The frame of a back-support suit rocks forward on a pivot at the low back. A spring resists it, but something must end the motion at 40° before the wearer is overbent.

Positions are from the pivot, with the frame upright:

- The frame's carrier has a flat back 13 mm behind the pivot and about 80 mm wide overall, with a 21 mm channel centred 73.5 mm below.
- On the pelvis side two round-edged strips, 12 × 4 mm, stand 18 mm ahead and 100 mm to each side, at the same height. The gap round them is 22 mm high and 5 mm deep.

It must do nothing up to 40°, then hold up to 100 N m. It must also allow 20° of lean and twist, stay quiet and soft under a cloth cover, and work from -10 to 40 °C. We need 200 a year.

A stop that must stay out of the way through lean and twist is best made slack, so this is a loop of webbing rather than a metal catch. It passes behind the carrier and round both strips, which puts four plies to work without a clamp or a hole.

Its length sets the angle. At 40° the carrier's back has swung to about 73 mm behind the strips' near faces and risen by 26 mm. Each ply then needs about 140 mm from the middle of the back to the strip. The whole loop takes about 630 mm of webbing, with a 38 mm lap behind the carrier for a box stitch.

Taut, each ply works at a lever of about 49 mm, so 100 N m puts about 510 N in it. On 20 × 1.5 mm that is 17 N/mm², light work for plain webbing. The 20 mm width leaves 1 mm of play in the channel. The webbing is cut to length by laser, which also seals the ends.

CAD program (build123d, mm):

```python
"""Check strap. The origin lies 10 mm above the pivot; x is forward, y to the left, z up."""

import math
from collections import namedtuple
from build123d import *

RIGHT, LEFT = SIDES = (-1, 1)
WEB = 1.5
NARROW = 25
PLY = WEB + 0.1  # from one layer of a strap to the next
TUBE_Y = 34
SPLAY = 5
CARRIER_R = 13
CARRIER_EDGE = 10
BAND_Z = -116
BAND_LAP = 38
CHECK_WIDTH = 20
CHECK_FLAT = 40
CHECK_BOW = (-22, 67)
CHECK_BEND = 14
KEEPER_RIB = 9
CHANNEL_PLAY = 1
CHECK_Z = BAND_Z + (NARROW + CHECK_WIDTH) / 2 + CHANNEL_PLAY + KEEPER_RIB
STRIP_Y = 100
STRIP = 4
STRIP_WIDTH = 12
SPACER = 5
PLATE_X = 25


def sin(degrees):
    return math.sin(math.radians(degrees))


def cos(degrees):
    return math.cos(math.radians(degrees))


def tan(degrees):
    return math.tan(math.radians(degrees))


Step = namedtuple("Step", "place length angle radius skew")


class Band:
    """A strip of even thickness, run out in straights and folds from a plane: x along it, y across, z its face."""

    def __init__(self, start, width=NARROW, thick=WEB, edges=None):
        """edges, if the width varies: gives both edges' y at a point of the strip's middle."""
        self.start, self.end, self.steps = start, start.location, []
        self.width, self.thick, self.edges = width, thick, edges

    @property
    def length(self):
        return sum(step.length for step in self.steps)

    @staticmethod
    def hinge(step):
        return Axis((0, 0, math.copysign(step.radius, step.angle)), (sin(step.skew), -cos(step.skew), 0))

    def along(self, step, share):
        """The place part of the way through a step."""
        if not step.angle:
            return step.place * Pos(step.length * share, 0, 0)
        hinge = self.hinge(step)
        creep = hinge.direction * step.length * sin(step.skew) * share
        return step.place * Pos(hinge.position + creep) * Location((0, 0, 0), tuple(hinge.direction), step.angle * share) * Pos(-hinge.position)

    def at(self, distance):
        for step in self.steps:
            if distance <= step.length or step is self.steps[-1]:
                return self.along(step, distance / step.length)
            distance -= step.length

    def run(self, length):
        if self.steps and not self.steps[-1].angle:
            last = self.steps.pop()
            self.end, length = last.place, last.length + length
        self.steps.append(Step(self.end, length, 0, 0, 0))
        self.end = self.along(self.steps[-1], 1)
        return self

    def run_to(self, z):
        return self.run((z - self.end.position.Z) / Plane(self.end).x_dir.Z)

    def fold(self, angle, radius, skew=0):
        """Toward the face if the angle is positive; the radius is that of the strip's middle."""
        self.steps.append(Step(self.end, radius * math.radians(abs(angle)) / cos(skew), angle, radius, skew))
        self.end = self.along(self.steps[-1], 1)
        return self

    def onto(self, point, normal, radius):
        """Runs on to the plane through point, and folds to lie in it."""
        here, normal = Plane(self.end), Vector(normal)
        x, y, z = (normal.dot(way) for way in (here.x_dir, here.y_dir, here.z_dir))
        skew = round(math.degrees(math.atan(y / x)), 6)
        angle = math.degrees(math.atan2(-x / cos(skew), z))
        return self.run((Vector(point) - here.origin).dot(normal) / x - radius * tan(abs(angle) / 2) / cos(skew)).fold(angle, radius, skew)

    def eye(self, radius, lap=14, closing=20, ease=6):
        """Round a bar and back onto itself, where it is sewn; the radius has the fold's sign."""
        way, radius = math.copysign(1, radius), abs(radius)
        slope = (radius * (1 + cos(closing)) - ease * (1 - cos(closing)) - PLY) / sin(closing)
        return self.fold(way * (180 + closing), radius).run(slope).fold(-way * closing, ease).run(lap)

    def follow(self, steps, hand=1):
        for step in steps:
            self.fold(step.angle, step.radius, hand * step.skew) if step.angle else self.run(step.length)
        return self

    def turned(self):
        """The same strip, run out from its other end."""
        return Band(Plane(self.end * Rot(0, 0, 180)), self.width, self.thick, self.edges).follow(self.steps[::-1])

    def on(self, side):
        """As drawn on the left; mirrored on the right."""
        if side == LEFT:
            return self

        def flip(v):
            return Vector(v.X, -v.Y, v.Z)

        edges = self.edges and (lambda point: [-y for y in self.edges(flip(point))[::-1]])
        return Band(Plane(flip(self.start.origin), flip(self.start.x_dir), flip(self.start.z_dir)), self.width, self.thick, edges).follow(self.steps, -1)

    def path(self):
        """The line along its middle."""
        with BuildLine(mode=Mode.PRIVATE) as line:
            for step in self.steps:
                points = [self.along(step, share).position for share in (0, 0.5, 1)]
                ThreePointArc(points) if step.angle else Line(points[0], points[2])
        return line.wire()

    def span(self, place):
        return self.edges(place.position) if self.edges else (-self.width / 2, self.width / 2)

    def section(self, place, skew):
        (low, high), z = self.span(place), self.thick / 2
        return Face(Wire.make_polygon([(-y * tan(skew), y, h) for y, h in ((low, -z), (high, -z), (high, z), (low, z))])).moved(place)

    def solid(self):
        skews = [0, *(step.skew for step in self.steps), 0]
        with BuildPart() as strip:
            for step, before, after in zip(self.steps, skews, skews[2:]):
                count = max(math.ceil(step.length / 10), math.ceil(abs(step.angle) / 15), 3)
                spans = [self.span(self.along(step, k / (3 * count))) for k in range(3 * count + 1)]
                even = all(math.dist(span, spans[0]) < 1e-3 for span in spans)
                if not step.angle:
                    with BuildSketch(Plane(step.place)):
                        with BuildLine():
                            for edge in zip(*spans):
                                start, end = -edge[0] * tan(before), step.length - edge[-1] * tan(after)
                                points = [(start + (end - start) * k / (3 * count), y) for k, y in enumerate(edge)]
                                Line(points[0], points[-1]) if even else Spline(points)
                            for x, span, skew in ((0, spans[0], before), (step.length, spans[-1], after)):
                                Line([(x - y * tan(skew), y) for y in span])
                        make_face()
                    extrude(amount=self.thick / 2, both=True)
                elif even and not step.skew:
                    hinge = self.hinge(step).located(step.place)
                    revolve(self.section(step.place, 0), hinge if step.angle > 0 else -hinge, abs(step.angle))
                else:
                    loft([self.section(self.along(step, k / count), step.skew) for k in range(count + 1)])
        return strip.part


def around(plane, rollers, width=NARROW, thick=WEB):
    """A band drawn taut from roller to roller (x, y, radius) of a plane. It turns left round a positive radius; a point has none."""
    rollers, band, heading = [(*roller, 0)[:3] for roller in rollers], None, 0
    for (x0, y0, r0), (x1, y1, r1) in zip(rollers, rollers[1:]):
        apart = math.hypot(x1 - x0, y1 - y0)
        onward = math.degrees(math.atan2(y1 - y0, x1 - x0) - math.asin((r1 - r0) / apart))
        if band:
            way = math.copysign(1, r0)
            band.fold(way * (way * (onward - heading) % 360), abs(r0))
        else:
            start = plane.location * Pos(x0, y0) * Rot(0, 0, onward) * Pos(0, -r0) * Rot(-90, 0, 0)
            band = Band(Plane(start), width, thick)
        band.run(math.sqrt(apart**2 - (r1 - r0) ** 2))
        heading = onward
    return band


def tube_y(z):
    return TUBE_Y + z * tan(SPLAY)


def carrier_y(z):
    return tube_y(z) + CARRIER_R / cos(SPLAY)


STRIP_X = PLATE_X - SPACER - STRIP / 2


def back_loop(z, width, thick, bow=None):
    """A loop round both band strips, with both plies behind the carrier, where its ends lap and are box-stitched. With a bow it hangs slack."""
    ply, back = thick + 0.1, -CARRIER_R - thick / 2

    def leg(side, layer):
        """The rollers from the carrier outward, of the ply that lies so many layers from it."""
        if bow:
            return [(back - CHECK_BEND, side * CHECK_FLAT / 2, side * (CHECK_BEND - layer * ply)), (bow[0], side * bow[1], -side * (CHECK_BEND + layer * ply))]
        return [(CARRIER_EDGE - CARRIER_R, side * (carrier_y(z + width / 2) - CARRIER_EDGE), -side * (CARRIER_EDGE + thick / 2 + layer * ply))]

    def inward(rollers):
        return [(x, y, -radius) for x, y, radius in rollers[::-1]]

    def strip(side):
        return [(STRIP_X, side * STRIP_Y + way * (STRIP_WIDTH - STRIP) / 2, -(STRIP + thick) / 2) for way in (1, -1)]

    rollers = [*leg(LEFT, 2), *strip(LEFT), *inward(leg(LEFT, 0)), *leg(RIGHT, 0), *strip(RIGHT), *inward(leg(RIGHT, 1))]
    return around(Plane.XY.offset(z), [(back - 2 * ply, -BAND_LAP / 2), *rollers, (back - ply, BAND_LAP / 2)], width, thick)


def check_strap():
    return back_loop(CHECK_Z, CHECK_WIDTH, WEB, CHECK_BOW)


result = check_strap().solid()
```
